Each end of a small motor's shaft drives an axle of a model railcar, 18:1, and needs a worm. That makes 40,000 a year.

The shaft is 2.0 mm thick, with a 2.05 mm knurl 3 mm long in the middle of the worm's place. The axle crosses 6.2 mm below it. Its acetal wheel has 18 straight teeth, module 0.3, 20 degrees pressure angle, 6.0 mm over the tips and 2.4 wide. The deck has an opening 7.4 mm long for the worm, centred over the axle.

The motor runs at 8,000 rpm both ways. The wheel needs at most 1 N mm. With the power off, the car must not roll down a 3% gradient. Grease is allowed.

A ratio of 18:1 on 18 teeth means a single start. The pitch diameter follows from the centres: 2 × 6.2 - 5.4 = 7.0 mm. With a lead of π × 0.3 = 0.94 mm the lead angle is only 2.5 degrees, so the wheel shouldn't turn the worm backwards, and straight wheel teeth can run in it.

The thread rubs at π × 7 × 133 = 2.9 m/s. I choose brass: it runs well on acetal, carries heat away and cuts fast on an automatic. Bore and thread are cut in one chucking, so they run true to each other.

It is 7.6 mm across and 6 mm long, which leaves 0.7 mm at each end of the deck's opening. The thread is 0.8 mm deep, giving the wheel's tips 0.2 mm of room. The 2.0 mm bore presses over the knurl. Chamfers of 0.4 mm take off the outer half of the thread's thin ends. The lower half keeps a sharp edge, up to 0.4 mm high and 0.15 mm thick at its foot, which must be brushed free of burrs after threading. It never meets the wheel, which reaches into the thread only 1.8 mm to each side of the axle.

The part in FreeCAD (millimetres):

```python
"""Worm."""

from math import pi, radians, tan

import FreeCAD as App
import Part
from FreeCAD import Vector

MODULE = 0.3
PRESSURE = 20
TIP_GAP = 0.2
WORM_PITCH_D, WORM_L, WORM_ROOT_W, WORM_CHAMFER = 7, 6, 0.2, 0.4
SHAFT_D = 2
LEAD = pi * MODULE
WORM_D = WORM_PITCH_D + 2 * MODULE
WORM_DEPTH = 2 * MODULE + TIP_GAP


def slope(angle):
    return tan(radians(angle))


root, out = WORM_D / 2 - WORM_DEPTH, WORM_D / 2 + 0.1
mouth = WORM_ROOT_W / 2 + (out - root) * slope(PRESSURE)
profile = Part.makePolygon([
    Vector(root, 0, -WORM_ROOT_W / 2),
    Vector(out, 0, -mouth),
    Vector(out, 0, mouth),
    Vector(root, 0, WORM_ROOT_W / 2),
    Vector(root, 0, -WORM_ROOT_W / 2),
])
helix = Part.Wire(Part.makeHelix(LEAD, LEAD, root))
groove = helix.makePipeShell([profile], True, True)

worm = Part.makeCylinder(WORM_D / 2, WORM_L, Vector(0, 0, -WORM_L / 2))
rims = [edge for edge in worm.Edges if isinstance(edge.Curve, Part.Circle)]
worm = worm.makeChamfer(WORM_CHAMFER, rims)
worm = worm.cut(Part.makeCylinder(SHAFT_D / 2, WORM_L + 2, Vector(0, 0, -WORM_L / 2 - 1)))
worm = worm.rotated(Vector(0, 0, 0), Vector(0, 0, 1), 90)
for turn in range(-4, 4):
    worm = worm.cut(groove.translated(Vector(0, 0, turn * LEAD)))

result = worm
Part.show(result)
```
